A small flat motor drives a strain wave gear through this shaft, at up to 3,000 rpm and 0.42 N m. Heights z run from the gear end toward the motor end.
- Wave generator: 6 mm D bore, flat 2.62 mm from the axis, z 11.3 to 20.5 (flat up to 20.0). A washer and an M3 x 6 screw clamp it from below.
- Rotor disc: 7.00 mm bore, pressed on from below, its upper hub face at z 33.5.
- Two ball bearings, 6 x 15 x 5, z 34.5 to 44.5, with a 0.2 mm shim at each end; the lower shim is 8.5 mm across.
- DIN 471 circlip for 6 mm above the upper shim.
- Encoder magnet, 4 x 2 mm, magnetised across its diameter, z 45 to 47. Its field must reach a chip above it.
- The magnets pull the rotor toward the motor end.
- 200 a year.

I turn the shaft in collets from 303 stainless. It is practically non-magnetic, so the pocket does not short the encoder magnet's field as plain steel would.

It is 35 mm long. A collar of 8.5 mm between z 33.5 and 34.3 locates the disc on one side and the bearings, through their shim, on the other. Below it a seat of 7.03 mm, 6 mm long, gives the disc a 0.03 mm press. Below the seat the shaft is 5.99 mm, so the disc slides freely until it reaches that seat.

A milled flat, 2.6 mm from the axis, drives the wave generator. Over 8.5 mm of contact the edge pressure at 0.42 N m is about 67 MPa. The shaft ends 0.2 mm inside the generator, so the washer clamps the generator and not the shaft.

The circlip groove is 5.7 mm across and 0.8 mm wide. The 4.05 mm magnet pocket leaves 0.8 mm of wall under it.

The part in build123d (millimetres):

```python
"""Rotor shaft."""

from build123d import *

WAVE_Z = 11.3
WAVE_TOP = 20.5
SHIM_T = 0.2  # one at each end of the pair of ball bearings
SHAFT_TAP = (6, 7)
DISH_Z = 33.5
SHAFT_D, DISC_SEAT_D, DISC_SEAT_L, COLLAR_D, SHAFT_TOP, SHAFT_FLAT = 6, 7, 6, 8.5, 46.5, 2.6
FLAT_TOP = WAVE_TOP + 0.5
BALL_W = 5
BALL_Z = 34.5
BALL_TOP = BALL_Z + 2 * BALL_W
CIRCLIP_GROOVE = (5.7, 0.8)
TARGET_D, TARGET_T, TARGET_Z = 4, 2, 45
ROTOR_SHAFT = [(0, WAVE_Z + 0.2), (SHAFT_D - 0.01, WAVE_Z + 0.2, 0.3), (SHAFT_D - 0.01, DISH_Z - DISC_SEAT_L), (DISC_SEAT_D + 0.03, DISH_Z - DISC_SEAT_L, 0.3), (DISC_SEAT_D + 0.03, DISH_Z),
               (COLLAR_D, DISH_Z), (COLLAR_D, BALL_Z - SHIM_T), (SHAFT_D, BALL_Z - SHIM_T), (SHAFT_D, SHAFT_TOP, 0.3), (0, SHAFT_TOP)]
ON_FLOOR = (Align.CENTER, Align.CENTER, Align.MIN)
HANGING = (Align.CENTER, Align.CENTER, Align.MAX)
TAP_DRILL = {2: 1.6, 2.5: 2.05, 3: 2.5}


def chamfered(section):
    """The corners of a turned section as (radius, height); a chamfered corner gives two."""
    points = [Vector(row[0] / 2, row[1]) for row in section]
    corners = []
    for k, (row, point) in enumerate(zip(section, points)):
        cut = [point + (other - point).normalized() * row[2] for other in (points[k - 1], points[(k + 1) % len(points)])] if len(row) > 2 else [point]
        corners.append([(p.X, p.Y) for p in cut])
    return corners


def half_section(section):
    with BuildSketch(Plane.XZ, mode=Mode.PRIVATE) as sketch:
        with BuildLine():
            Polyline([p for corner in chamfered(section) for p in corner], close=True)
        make_face()
    return sketch.sketch


def annulus(outer, inner, z=0):
    with BuildSketch(Plane.XY.offset(z), mode=Mode.PRIVATE) as sketch:
        Circle(outer / 2)
        Circle(inner / 2, mode=Mode.SUBTRACT)
    return sketch.sketch


def tapped(d, depths, align=HANGING):
    for size, depth in zip((d, TAP_DRILL[d]), depths):
        Cylinder(size / 2, depth, align=align, mode=Mode.SUBTRACT)


with BuildPart() as shaft:
    revolve(half_section(ROTOR_SHAFT), Axis.Z)
    extrude(annulus(COLLAR_D, CIRCLIP_GROOVE[0], BALL_TOP + SHIM_T), CIRCLIP_GROOVE[1], mode=Mode.SUBTRACT)  # DIN 471 groove
    with Locations((0, 0, TARGET_Z)):
        Cylinder(TARGET_D / 2 + 0.025, TARGET_T, align=ON_FLOOR, mode=Mode.SUBTRACT)
    with Locations((0, 0, ROTOR_SHAFT[0][1])):
        tapped(3, SHAFT_TAP, ON_FLOOR)
    with Locations((SHAFT_FLAT + 1, 0, FLAT_TOP)):
        Box(2, SHAFT_D, FLAT_TOP, align=HANGING, mode=Mode.SUBTRACT)

result = shaft.part
```
